When a breaker's pole opens, the last current leaves two fixed arcing tips as an arc. This part carries those tips and leads the arc's root up behind a stack of steel splitter plates. One per pole, 6,000 a year.

Measure up and back from the top front edge of the pole's copper conductor, whose flat top is 96 mm wide and runs back 18 mm to an insulating wall.
- Tips: two, each 8 mm wide, 16 high and 3 thick, brazed on side by side at 8.2 mm pitch. Their middles are 14 mm up, their backs 0.5 mm back.
- Plates: 2 mm thick, 4.5 mm apart, from 26 to 74 mm up. The last one's rear face is 6 mm back. A notch in each is 44 mm wide at the lower edge and narrows to 6 mm at 56 mm up.
- Insulating baffles lie 76 mm up.

It bears the arc of a short circuit and the blows of closing contacts.

An arc root runs along bare metal, so the path from tips to splitters is one unbroken strip. It is stamped and bent from 3 mm CuCr1Zr, which conducts well and keeps its hardness in heat better than plain copper.

The strip is 18 mm wide and covers the 16.2 mm across both tips. Its foot is 16.5 mm long and stops 1 mm short of the wall. The bend takes up the first 6 mm; the other 10.5 mm lie flat on the conductor, where they are brazed. The upright is flat from 6 to 22 mm up, just the height of the tips.

Above that it leans back 35° for 18 mm. It passes through the last plate's notch, which is still about 36 mm wide there, and then rises upright 4.8 mm behind that plate. This is nearly the gap between the plates, so the arc meets one more step of the same kind. The top ends 72 mm up, 4 mm below the baffles. The edges are tumbled.

The model, in CadQuery:

```python
"""Arc runner. Carries the fixed arcing tips, and leads the arc from them up behind the splitters.

x runs across from the pole's middle, y back and z up; the conductor's top front edge is at y = 200, z = 290.
"""

import math
import cadquery as cq


def polar(centre, radius, angle):
    return (centre[0] + radius * math.cos(math.radians(angle)), centre[1] + radius * math.sin(math.radians(angle)))


UPPER_ROW = 275
BAR_T = 30
CONDUCTOR_Y = (200, 268)
TIP_T = 3
RUNNER_Y = CONDUCTOR_Y[0] + 0.5
SPLITTER_Z = (316, 364)
RUNNER_HALF = 9


def along(*corners):
    """Picks the edges that run through the given (y, z) corners."""
    return lambda edge: any(math.dist((edge.Center().y, edge.Center().z), corner) < 0.01 for corner in corners)


foot, t, lean, top = UPPER_ROW + BAR_T / 2, TIP_T, 35, SPLITTER_Z[1] - 2
knee = (RUNNER_Y, 314)
neck = polar(knee, 18, 90 - lean)
knee_in, neck_out = [(y + t, z - t * math.tan(math.radians(lean / 2))) for y, z in (knee, neck)]
heel, heel_in = (RUNNER_Y, foot), (RUNNER_Y + t, foot + t)

runner = (
    cq.Workplane("YZ")
    .polyline([heel, (217, foot), (217, foot + t), heel_in, knee_in, neck_out,
               (neck_out[0], top), (neck[0], top), neck, knee])
    .close()
    .extrude(RUNNER_HALF, both=True)
    .edges("|X").filter(along(heel, knee, neck_out)).fillet(2 * t)
    .edges("|X").filter(along(heel_in, knee_in, neck)).fillet(t)
)

result = runner
```
